- Job: keep apart the two coil sides that share a stator slot. They may belong to different phases of a 220 V winding, which is tested at 1500 V.
- Datum: motor axis, slot's centre line, middle of the core.
- Slot: its flanks open outward at 5 degrees each side. Between the liners it is 5.9 mm wide at radius 63, where the coil sides meet.
- Core ends at ±64 mm, slot liner at ±67. The coils begin to spread at ±67.5.
- Insulating band: 0.25 thick, outer radius 62.95, starting at ±67 at both ends. No gap may open between it and this part.
- It is pushed in from the end, once the outer coil side is laid and before the inner one is: later, the coils' knuckles bar the way. Then it is varnished.
- Winding at up to about 125 C.
- 108,000 a year.

A flat strip would leave a creepage path along each edge, so this is a channel. Its back, 0.5 mm thick, lies between the coil sides, and its legs run outward along the flanks and lap the liner. They open at the slot's own 5 degrees and have 2.5 mm of straight length beyond the bend.

The section is constant, so lengths are sawn from a PET profile. PET insulates well and slides in easily, but 125 C is close to what polyester stands for years, so it needs an ageing test.

The back is 139 mm long and laps the band by 2.5 mm at each end. Legs of that length would foul the coils where they spread. Both ends are therefore cut aslant, and the leg tips stop at about ±65: past the core, but short of the spread.

The model, in CadQuery:

```python
"""Layer separator. Its ends are cut aslant: the back laps the phase band, and the legs clear the coil where it spreads."""

import math
import cadquery as cq

CORE_L = 128
SLOTS = 36
TOOTH_W = 4.6
LINER_T = 0.25
LINER_OUT = 3
LAYER_R, SEPARATOR_T, SEPARATOR_LEG, SEPARATOR_R, SEPARATOR_LAP, SEPARATOR_MITRE = 63.2, 0.5, 2.5, 0.3, 2.5, 55  # where the two coil sides of a slot meet


def polar(radius, degrees):
    return radius * math.cos(math.radians(degrees)), radius * math.sin(math.radians(degrees))


def lean(height, degrees):
    return abs(height) * math.tan(math.radians(degrees))


HALF_PITCH = 180 / SLOTS
TAPER = math.sin(math.radians(HALF_PITCH))


def slot_half(radius):
    """Half a slot's width between parallel-sided teeth."""
    return radius * TAPER - TOOTH_W / 2


LINER_L = CORE_L + 2 * LINER_OUT
SEPARATOR_BACK, SEPARATOR_L = LAYER_R - SEPARATOR_T / 2, LINER_L + 2 * SEPARATOR_LAP


def separator_section(plane):
    """Half a channel whose legs lap the liner round the outer coil side."""
    half, fold = (slot_half(SEPARATOR_BACK) - LINER_T) / math.cos(math.radians(HALF_PITCH)), 90 - HALF_PITCH
    outer = SEPARATOR_R + SEPARATOR_T
    leg, inward = polar(lean(outer, fold / 2) + SEPARATOR_LEG, HALF_PITCH), polar(SEPARATOR_T, -fold)
    tip = (SEPARATOR_BACK + leg[0], half + leg[1])
    centre = (SEPARATOR_BACK + outer, half - lean(outer, fold / 2))

    def bend(radius, degrees):
        x, y = polar(radius, degrees)
        return centre[0] + x, centre[1] + y

    return (
        plane
        .moveTo(SEPARATOR_BACK, 0)
        .lineTo(*bend(outer, 180))
        .threePointArc(bend(outer, 180 - fold / 2), bend(outer, 180 - fold))
        .lineTo(*tip)
        .lineTo(tip[0] + inward[0], tip[1] + inward[1])
        .lineTo(*bend(SEPARATOR_R, 180 - fold))
        .threePointArc(bend(SEPARATOR_R, 180 - fold / 2), bend(SEPARATOR_R, 180))
        .lineTo(SEPARATOR_BACK + SEPARATOR_T, 0)
        .close()
    )


# the folded channel, overlong
channel = (
    separator_section(cq.Workplane("XY", origin=(0, 0, -SEPARATOR_L)))
    .extrude(2 * SEPARATOR_L)
    .mirror("XZ", union=True)
)

# its side view, with both ends mitred from the back
reach = 2 * SEPARATOR_LEG
slant = lean(reach, SEPARATOR_MITRE)
mitred = (
    cq.Workplane("XZ", origin=(0, 2 * TOOTH_W, 0))
    .polyline([
        (SEPARATOR_BACK - reach, -SEPARATOR_L / 2 - slant),
        (SEPARATOR_BACK + reach, -SEPARATOR_L / 2 + slant),
        (SEPARATOR_BACK + reach, SEPARATOR_L / 2 - slant),
        (SEPARATOR_BACK - reach, SEPARATOR_L / 2 + slant),
    ])
    .close()
    .extrude(4 * TOOTH_W)
)

result = channel.intersect(mitred)
```
